In a toy car's steering, a slipping wheel must drive the next gear through this small pinion. Heights are from the top of the plate below it.

It turns on a fixed 2 mm steel pin. The slipping wheel lies at 0.3 to 2.3; it has a 4.7 round opening and, inside that, two parallel spring beams 4.14 apart when free. They should grip the pinion, and spread by about 0.2 each when the wheel slips round it. Slip comes at about 13 mNm, at most 21.

The driven gear has 64 teeth, module 0.5, 20 degrees, profile shift -0.3, and is 2 thick, at 2.8 to 4.8. Its axis is 18.5 away. The ceiling is at 7. The pinion must not rub hard on floor or ceiling, and runs without oil. Yearly need: 3,000.

The axes are 18.5 apart. At module 0.5 that makes 74 teeth in all, so this pinion has ten. So few teeth would be badly undercut; a shift of +0.3 thickens their roots and matches the other gear's -0.3.

Below the teeth is a hub 2 long, 4.6 across, with two flats 4.2 apart. The beams are 4.14 apart when free, so they press on the flats. To slip, they must climb to the 4.6 round, 0.2 more on each side. The teeth stand out past the hub and stop the slipping wheel at the right height.

Acetal runs dry on steel, and the beams slip over it too seldom to wear it much; moulding forms teeth, flats and the 2.1 bore at once. At 21 mNm the teeth carry 21 / 2.5 = 8.4 N, modest for a 2 mm face.

A small cone under the hub leaves 0.1 above the plate. The top ends 0.5 below the ceiling.

CAD program (build123d, mm):

```python
"""Clutch pinion. The slipping wheel is pushed up its two-flatted hub as far as the teeth.

z = 0 is the underside of that wheel, 0.3 above the plate.
"""

import math
from build123d import *

PLAY = 0.1
LEAD_IN = 0.2
SHAFT_D = 2
RUN_BORE = SHAFT_D + PLAY
PLATE_T, THIN_T = 3, 2
DECK_Z = 33
MID_POST_H = 12
COLLAR_Z = DECK_Z - MID_POST_H - PLATE_T
COLLAR_TOP = COLLAR_Z + PLATE_T
MODULE, PRESSURE_ANGLE, SHIFT, BACKLASH = 0.5, 20, 0.3, 0.1
PINION_TEETH = 10
STEER_GEAR_T = 2
STRAP_SPACER_H = 3
STRAP_Z = COLLAR_TOP + STRAP_SPACER_H
STRAP_TOP = STRAP_Z + THIN_T
CLUTCH_Z = STRAP_TOP + 0.3
CLUTCH_HUB_D = 4.6
CLUTCH_FLATS = 4.2
END_FLOAT = 0.5


def polar(r, degrees):
    return r * math.cos(math.radians(degrees)), r * math.sin(math.radians(degrees))


def facing_up(face):
    return face if face.normal_at().Z > 0 else -face


def gear_outline(teeth, shift):
    """An involute spur gear with a tooth on +x."""
    alpha, pitch_r = math.radians(PRESSURE_ANGLE), MODULE * teeth / 2
    base_r, tip_r, root_r = pitch_r * math.cos(alpha), pitch_r + MODULE * (1 + shift), pitch_r - MODULE * (1.25 - shift)
    thickness = MODULE * (math.pi / 2 + 2 * shift * math.tan(alpha)) - BACKLASH / 2

    def half_angle(r):
        roll = math.acos(min(base_r / r, 1))
        return math.degrees(thickness / 2 / pitch_r + math.tan(alpha) - alpha - math.tan(roll) + roll)

    foot_r, step = max(base_r, root_r), 360 / teeth
    flank = (foot_r, (foot_r + tip_r) / 2, tip_r)
    edges = []
    for a in (k * step for k in range(teeth)):
        for side in (-1, 1):
            edges.append(Edge.make_three_point_arc(*(polar(r, a + side * half_angle(r)) for r in flank)))
            if foot_r > root_r:
                edges.append(Edge.make_line(*(polar(r, a + side * half_angle(foot_r)) for r in (root_r, foot_r))))
        edges.append(Edge.make_three_point_arc(*(polar(tip_r, a + side * half_angle(tip_r)) for side in (-1, 0, 1))))
        edges.append(Edge.make_three_point_arc(*(polar(root_r, a + b) for b in (half_angle(foot_r), step / 2, step - half_angle(foot_r)))))
    return facing_up(Face(Wire(edges)))


def bore(d, z0, z1, lead=LEAD_IN):
    """The room of a bore along z, with a lead-in at both mouths."""
    with BuildPart(mode=Mode.PRIVATE) as room:
        with BuildSketch(Plane.XZ):
            Polygon((0, z0), (d / 2 + lead, z0), (d / 2, z0 + lead), (d / 2, z1 - lead), (d / 2 + lead, z1), (0, z1), align=None)
        revolve(axis=Axis.Z)
    return room.part


CLUTCH_HUB_L = CLUTCH_Z - STRAP_TOP - 0.1
CLUTCH_PINION_L = DECK_Z - END_FLOAT - CLUTCH_Z

with BuildPart() as pinion:
    with BuildSketch() as hub:
        Circle(CLUTCH_HUB_D / 2)
        Rectangle(2 * CLUTCH_HUB_D, CLUTCH_FLATS, mode=Mode.INTERSECT)
    extrude(amount=STEER_GEAR_T)
    extrude(hub.sketch, -CLUTCH_HUB_L, taper=45)
    extrude(Plane.XY.offset(STEER_GEAR_T) * gear_outline(PINION_TEETH, SHIFT), CLUTCH_PINION_L - STEER_GEAR_T)
    add(bore(RUN_BORE, -CLUTCH_HUB_L, CLUTCH_PINION_L), mode=Mode.SUBTRACT)

result = pinion.part
```
